Each tyre of the carrier throws mud and stones at the motor bay beside it. Design the wall between them; we build 800 a year into welded, painted steel frames.

Measure x from the middle of the machine and z from the ground. The lower frame tube has its top at z 302 and runs from x 365 to 395. The upper one has its underside at z 525, from x 323 to 353. Both lie across the machine. Sideways, measure outboard from the outer face of the frame's main beam.

The motor's brake, 130 mm across, ends at x 358, centred 70 mm outboard of that beam at z 453. The tyre comes no nearer than x 425 and runs from 110 to 220 mm outboard of the beam. The bay's outer corner must stay open, because it drains there; motor and brake are sealed to IP65. A fixed guard tube, 40 mm outside, passes through the wall 70 mm from the beam at z 360, in a rubber grommet that needs a 48 mm hole in 1 mm sheet. The wall carries one end of that tube and nothing else.

Only splash and a light tube bear on this wall, so 1 mm DC01 is enough. It matches the grommet and welds to the steel frame. A laser cuts the blank and the brake makes two bends, both the same way, with 1 mm inside radius.

The upright face stands at x 395, flush with the lower tube's outer side. That leaves about 36 mm to the brake and 30 mm to the tyre. A 15 mm flange at the foot lies on the lower tube. The upper tube stands further in, so the top flange is 57 mm long and laps 15 mm under it. This flange reaches 20 mm over the brake and clears its top by 6 mm, the smallest gap.

At 140 mm wide, starting at the beam, the wall covers the 130 mm brake with 5 mm to spare on each side. That stops what flies straight at the brake, but 80 mm of the tyre's width lies beyond the wall. Mud that slants inward past the outer edge by more than 8 degrees can still reach the brake, and at a smaller slant the motor behind it; their seals must keep that out. The 48 mm hole for the grommet then falls on its centreline.

CAD program (build123d, mm):

```python
"""Splash wall. Stands between a tyre and the motor and brake, and carries a shaft guard.

x and z are the machine's; y is 0 at the wall's mid-width, 70 mm outboard of the beam's outer face.
"""

from collections import namedtuple
from build123d import *

Cut = namedtuple("Cut", "w h wall length start end", defaults=(0, 0))  # a sawn box tube and the mitres of its ends
AXLE_X = 695
TYRE_R = 270
WORM_CENTRES = 90
LINE_Y, LINE_Z = 560, TYRE_R + WORM_CENTRES
THIN = 1
FRAME_Y = 450
FRAME_TOP_Z = 605
LEG, CAGE = 40, 30
LEG_X = 60
BEAM = Cut(80, LEG, 2, 2 * (AXLE_X + LEG_X + LEG / 2))
BEAM_OUT_Y = FRAME_Y + LEG
BEAM_LOW_Z = FRAME_TOP_Z - BEAM.w
SILL_Z = 287
SILL_TOP_Z = SILL_Z + CAGE / 2
SILL = Cut(CAGE, CAGE, 1.5, 790)
TIE_X = 338  # middle of the upper tube, where the top flange ends
SPLASH_X, SPLASH_W = SILL.length / 2, 2 * (LINE_Y - BEAM_OUT_Y)  # a wall at each end, behind the tyre
SPLASH_LINE = [(SPLASH_X - CAGE / 2, SILL_TOP_Z), (SPLASH_X, SILL_TOP_Z), (SPLASH_X, BEAM_LOW_Z), (TIE_X, BEAM_LOW_Z)]
GUARD_HOLE_D = 48
UP = (Align.CENTER, Align.CENTER, Align.MIN)


def band(line, thickness, radius):
    """The section of a bent sheet: line is its outside, run anticlockwise, and radius that of the corners there."""
    with BuildSketch() as section:
        with BuildLine():
            FilletPolyline(*line, radius=radius)
            offset(amount=thickness, side=Side.LEFT)
        make_face()
    return section.sketch


SPLASH_HOLES = [((SPLASH_X, 0, LINE_Z), (-1, 0, 0), GUARD_HOLE_D)]
line = SPLASH_LINE
thickness = THIN
width = SPLASH_W
holes = SPLASH_HOLES

section = Plane.XZ * band(line, thickness, 2 * thickness)
with BuildPart() as strip:
    extrude(section, amount=width / 2, both=True)
    for point, way, d in holes:
        with Locations(Plane(point, z_dir=way)):
            Cylinder(d / 2, thickness, align=UP, mode=Mode.SUBTRACT)

result = strip.part
```
